Four of these hold the bottom plate of a small quadcopter under its propeller guard.
- Both plates are 2 mm thick, and their facing sides are 9 mm apart.
- From below, an M2 x 5 screw comes through the bottom plate.
- From above, an M2 stud or screw comes through the guard and reaches 3 mm in.
- A hard landing can put 20 N along one leg. A crash pushes about 2 N sideways on each.
- The end of the bottom plate's arm is 3.9 mm wide.
- Technicians replace them in the field, so it should not matter which way up one goes in.
- The craft is used dry. 800 are needed a year.

A plain round post does the job: 4 mm in diameter, 9 mm long, tapped M2 right through. With the same thread and a 0.2 mm chamfer at both ends, it fits either way up. The screw and the stud each take 3 mm of thread, so 3 mm stays free between them.

The 4 mm diameter matches the arm below and leaves a 1 mm wall round the thread. That ring has 9.4 mm² of section, so 20 N gives about 2 MPa. Strength doesn't decide the material. 6061-T6 is light, turns cleanly and holds a small thread.

Each leg is turned from bar, drilled and tapped in line. The length is the one size to watch, because four unequal legs would twist the guard.

The model, in CadQuery:

```python
"""Leg."""

import cadquery as cq

LEG_D, LEG_L = 4, 9
POST_CHAMFER = 0.2
M2 = 2
diameter = LEG_D
length = LEG_L

result = (
    cq.Workplane("XY")
    .circle(diameter / 2)
    .extrude(length)
    .edges("%CIRCLE")
    .chamfer(POST_CHAMFER)
    .faces(">Z")
    .workplane(origin=(0, 0, length))
    .hole(M2)
)
```
